A 12 mm air cylinder needs a soft stop for the end of its outward stroke. It sits in the end collar, round the rod, and the piston strikes it.

Measured inward from the collar's end face:
- Seat: Ø9.7 for the first 0.6 mm, then an undercut of Ø10.5 down to 1.4 mm. The floor there is solid from Ø8.8 outward; further in lies a seal that must not be touched.
- Rod: Ø5.98, sliding through.
- Piston: flat face, Ø11.94. Its unloaded travel must end 0.8 mm before it reaches the collar.

Worst stop: 0.34 kg at 500 mm/s with 113 N of air still pushing. Air enters round the stop's rim and must get across its face to start the return. 5 to 60 °C, with grease present. It must go in by hand and stay in. Quantity: 20,000 a year.

The stop has to absorb the load's 0.043 J, hold against the air and also flex enough to snap into its seat, so I mould it in TPU as a flanged ring. At this quantity a small mould is justified.

The neck is 9.6 mm across. The flange behind it is 10.4 mm across and 0.7 mm thick, so it catches behind the lip with 0.1 mm of play. Overall height is 2.2 mm, of which 0.8 mm stands proud. Unsqueezed, the 6.6 mm bore clears the rod by 0.31 mm all round.

Four notches, 1 mm wide and 0.3 mm deep, cross the struck face and let air in under the seated piston. They leave about 32 mm² of contact, or 3.5 MPa under a steady 113 N.

The worst stop is estimated to use 0.75 of the 0.8 mm. That is a thin margin before the piston meets the collar, and it has to be tested.

CAD program (build123d, mm):

```python
"""Front bumper. The struck face lies at z = 0, the collar's end face at z = 0.8; z points into the collar."""

from build123d import *

EDGE = 0.15  # broken edges
SEAT_LIP, SEAT_GROOVE_W, SEAT_UNDERCUT = 0.6, 0.8, 0.4
SEAT_DEPTH = SEAT_LIP + SEAT_GROOVE_W
BUMPER_PLAY = 0.1  # on the diameters and on the flange's thickness
BUMPER_NECK = SEAT_LIP + BUMPER_PLAY
FRONT_SEAT_D, FRONT_BUMPER_BORE, FRONT_BUMPER_PROUD = 9.7, 6.6, 0.8
VENTS, VENT_W, VENT_DEPTH = 4, 1, 0.3  # let the air across a seated bumper


def half_section(*corners):
    """A closed outline of (diameter, z) corners, to revolve about z."""
    with BuildSketch(Plane.XZ) as section:
        with BuildLine():
            Polyline(*[(d / 2, z) for d, z in corners], close=True)
        make_face()
    return section.sketch


seat_d = FRONT_SEAT_D
bore = FRONT_BUMPER_BORE
proud = FRONT_BUMPER_PROUD

d = seat_d - BUMPER_PLAY
flange_d, height = d + 2 * SEAT_UNDERCUT, proud + SEAT_DEPTH
with BuildPart() as ring:
    revolve(half_section((bore, 0), (d, 0), (d, proud + BUMPER_NECK), (flange_d, proud + BUMPER_NECK),
                         (flange_d, height - EDGE), (flange_d - 2 * EDGE, height), (bore, height)), Axis.Z)
    with BuildSketch():
        with PolarLocations(d / 2, VENTS):
            Rectangle(d - bore / 2, VENT_W)
    extrude(amount=VENT_DEPTH, mode=Mode.SUBTRACT)

result = ring.part
```
